This right side of a biosafety cabinet's liner, 2,000 a year, is wiped with ethanol or bleach, holds tight at 500 Pa and carries about 1.5 kN to a bench or stand (half of 236 kg and of 225 N on the tray, plus a 200 N elbow). With x forward and z up from its lower rear corner, its inner face stands 616 mm from the cabinet's middle and meets the back at x = 0, filter shelf at z = 850 and roof at 1,428, below crossing cables; a gasketed cover and corner post close on a front plane leaning back 10 degrees from x = 742, and a rear-hinged panel closes 685.3 from the middle. It takes a 48 mm cable port at (130, 114), gas valve at (510, 250), display at (545, 410), 80 x 130 outlet at (300, 400) and, outside, a 70 mm pulley for 2 mm rope at (474, 1,415). A 40 x 20 mm tray rail is welded to its inner face, centred at (586, 54.5). A UV lamp's cable enters at (37.5, 610), a gas line comes in from the rear at z = 50, and a keypad's tail and a lamp lead pass the front plane 400 and 830 mm up its slope.

I take 304 stainless, which ethanol leaves alone. Bleach pits it if left to dry, so it must be wiped off with water each time. I laser-cut a 1.5 mm blank with all its openings and fold the flanges outward, so the face toward the work stays flat for wiping.

The front flange reaches 69.3 mm out from the inner face, which is exactly where the side panel closes. Cover gasket and post therefore share one plane, and a 26 mm return behind it takes the panel's nuts. The 21 mm rear flange takes the hinges. At the bottom a 45 mm foot stands on the bench, with 9 mm holes for a stand's bolts.

The wall runs up to 1,467 mm, 39 mm above the roof, so cables can cross there without piercing the tight shell. The pulley stands out through a 14 x 66 mm slot in the front flange. The slot's ends are about 2 mm from its rim, which leaves the 2 mm rope little room to jump off.

CAD program (CadQuery, mm):

```python
"""Right wall.

Forward is -x here, so the brief's x values are negative; y = 0 is the cabinet's middle, and the wall stands at y = -616.
On the leaning front, u runs from the middle toward this wall, s up the slope and n out of the cabinet.
"""

from math import cos, radians, tan
import cadquery as cq

T = 1.5
SKIN = 1.2
HEIGHT = 1470
INNER, SIDE = 616, 686.5  # half widths: work area, side panels
WALL = INNER + T
LEAN, TOE = 10, -742  # the liner's front plane, and where it meets the floor
CHIN, NOTCH = 32, (-709, 17)  # the slant under the posts, and its corner in the side panel
PANEL_SCREW_N = -17
PANEL_SCREW_S = (165, 1331)
HINGE_U = 640
HINGE_Z = (250, 1220)
POST_SCREW_U = 675
POST_SCREW_S = (110, 560, 1440)
PORT_AT = (-130, 114)
PORT_D = 48
DECK = 66
BAFFLE_X = -75
RAIL_X = -586
RAIL, STAND_U, STAND_X = (40, 20), 632, (-620, -40)
OUTLET_AT = (-300, 400)
OUTLET_W = 80
OUTLET_H = 130
DISPLAY_AT = (-545, 410)
DISPLAY_PITCH = 140
VALVE_AT = (-510, 250)
SERVICE_ENTRY = (0, -628.5, 50)
UV_Z = 610
LAMP_LEAD_S = 830
KEYPAD_S = 400
TAIL_U, TAIL_SLOT = 673.5, (22, 5)  # for the keypad's flat tail and its plug
PANE_N = 14
PULLEY_S = 1440
PULLEY_R = 32
AXLE_BORE = 6.6
WEIGHT_PLAY = 1.5
SLEEVE = 53.2
ROOF_Z = 1428
COVER_SCREW_U, COVER_SCREW_S = 628, range(910, 1411, 125)
LEAD_Z = 15
MAINS_X = -160
SIGNAL_X = -365
UV_LEAD_X = -125
FACE = cq.Plane.named("XZ", (0, -INNER, 0))
PANEL = cq.Plane.named("XZ", (0, SKIN - SIDE, 0))
FLOOR = cq.Plane.named("XY")
BACK = cq.Plane.named("YZ")
FRONT = cq.Plane((TOE, 0, 0), xDir=(0, -1, 0), normal=(-1, 0, tan(radians(LEAN))))


def xz(s, n=0):
    point = FRONT.toWorldCoords((0, s, n))
    return point.x, point.z


def at_height(z):
    return TOE + z * tan(radians(LEAN)), z


def at_chin():
    rise = tan(radians(CHIN))
    return at_height((NOTCH[1] + (NOTCH[0] - TOE) * rise) / (1 + rise * tan(radians(LEAN))))


HEEL = NOTCH[0] + NOTCH[1] / tan(radians(CHIN)), 0
PULLEY_AT = xz(PULLEY_S, PANE_N - PULLEY_R)
ROPE_U = WALL + WEIGHT_PLAY + SLEEVE / 2
DUCT_X = BAFFLE_X / 2
PANEL_SEATS = [xz(s, PANEL_SCREW_N) for s in PANEL_SCREW_S]  # the right panel's upper hole has no screw
COVER_HINGE_SEATS = [(OUTLET_AT[0] + OUTLET_W / 2 + 12, OUTLET_AT[1] + k * 16) for k in (1, -1)]
PANEL_HINGE_SEATS = [(12 - HINGE_U, z + k * 16) for z in HINGE_Z for k in (1, -1)]
DISPLAY_SEATS = [(DISPLAY_AT[0], DISPLAY_AT[1] + k * DISPLAY_PITCH / 2) for k in (1, -1)]
WALL_LEADS = [(x, ROOF_Z + LEAD_Z) for x in (MAINS_X, SIGNAL_X, UV_LEAD_X)]
GLANDS = [DISPLAY_AT, (DUCT_X, UV_Z)]  # each cable enters the shell through a gas-tight gland of its own: display, UV
CLINCH_M4 = 5.4
CLINCH_M5 = 6.4
GROMMET_D = 12
GLAND_HOLE = 12.2


def flange(wall, a, b, height, trim, lip=0, relief=0, radius=T):
    """Folds the edge a-b of the wall (counter-clockwise) outward; a negative lip points back over the wall."""
    a, b = FACE.toWorldCoords(a), FACE.toWorldCoords(b)
    way, length = (a - b).normalized(), (a - b).Length
    start, end = trim
    outer = radius + T
    section = cq.Plane(b, xDir=FACE.zDir.cross(way), normal=way)
    strip = (
        cq.Workplane(section).workplane(offset=-relief)
        .center(-outer / 2, T / 2).rect(outer, T).extrude(length + 2 * relief)
    )
    profile = (
        cq.Workplane(section).workplane(offset=end)
        .moveTo(-outer - T, 0).lineTo(-outer, 0)
        .tangentArcPoint((0, outer), relative=False)
    )
    if lip:
        profile = (
            profile.lineTo(0, height - outer)
            .tangentArcPoint((-outer, height), relative=False)
            .lineTo(lip, height).lineTo(lip, height - T).lineTo(-outer, height - T)
            .tangentArcPoint((-T, height - outer), relative=False)
        )
    else:
        profile = profile.lineTo(0, height).lineTo(-T, height)
    fold = (
        profile.lineTo(-T, outer)
        .tangentArcPoint((-outer, T), relative=False)
        .lineTo(-outer - T, T).close()
        .extrude(length - start - end)
    )
    return wall.cut(strip).union(fold)


def holes(plane, d, points, reach=6):
    return cq.Workplane(plane).pushPoints(points).circle(d / 2).extrude(reach, both=True)


top = HEIGHT - 3
wall = cq.Workplane(FACE).polyline([(0, 0), (0, top), at_height(top), at_chin(), HEEL]).close().extrude(T)
wall = flange(wall, at_height(top), at_chin(), SIDE - SKIN - INNER, trim=(6, 4), lip=-26, relief=6, radius=2 * T)
wall = flange(wall, (0, 0), (0, top), HINGE_U - 3 - INNER, trim=(6, 0))
wall = flange(wall, HEEL, (0, 0), 45, trim=(8, 4), relief=10, radius=2 * T)  # stands on the bench or bolts to a stand
wall = wall.cut(holes(FLOOR, 9, [(x, -STAND_U) for x in STAND_X]))

# its ends keep the rope on
wall = wall.cut(cq.Workplane(FRONT).center(ROPE_U, PULLEY_S).rect(14, 66).extrude(2 * T, both=True))
# for a socket on the axle bolt
wall = wall.cut(
    cq.Workplane(FRONT).workplane(offset=PANE_N - PULLEY_R - 5).center(SIDE, PULLEY_S).box(8, 24, 28)
)
wall = wall.cut(cq.Workplane(FACE).center(*OUTLET_AT).rect(OUTLET_W, OUTLET_H).extrude(2 * T, both=True))

wall = (
    wall
    .cut(holes(PANEL, CLINCH_M5, PANEL_SEATS))
    .cut(holes(FRONT, CLINCH_M5, [(COVER_SCREW_U, s) for s in COVER_SCREW_S]))
    .cut(holes(FACE, AXLE_BORE, [PULLEY_AT]))
    .cut(holes(FACE, CLINCH_M4, COVER_HINGE_SEATS))
    .cut(holes(BACK, CLINCH_M4, PANEL_HINGE_SEATS))
    .cut(holes(FACE, 3, [(RAIL_X, DECK - T - RAIL[1] / 2)]))  # vents the rail for welding
    .cut(holes(FRONT, 4.5, [(POST_SCREW_U, s) for s in POST_SCREW_S]))
    .cut(holes(FRONT, 5, [(POST_SCREW_U, LAMP_LEAD_S)]))
    .cut(holes(FACE, GROMMET_D, WALL_LEADS))
    .cut(holes(FACE, PORT_D, [PORT_AT]))
    .cut(holes(FACE, 13.5, [VALVE_AT]))
    .cut(holes(FACE, 4.5, DISPLAY_SEATS))
    .cut(holes(BACK, GROMMET_D, [SERVICE_ENTRY[1:]]))
    .cut(holes(FACE, GLAND_HOLE, GLANDS))
    .cut(cq.Workplane(FRONT).center(TAIL_U, KEYPAD_S).slot2D(*TAIL_SLOT, 90).extrude(2 * T, both=True))
)

result = wall
```
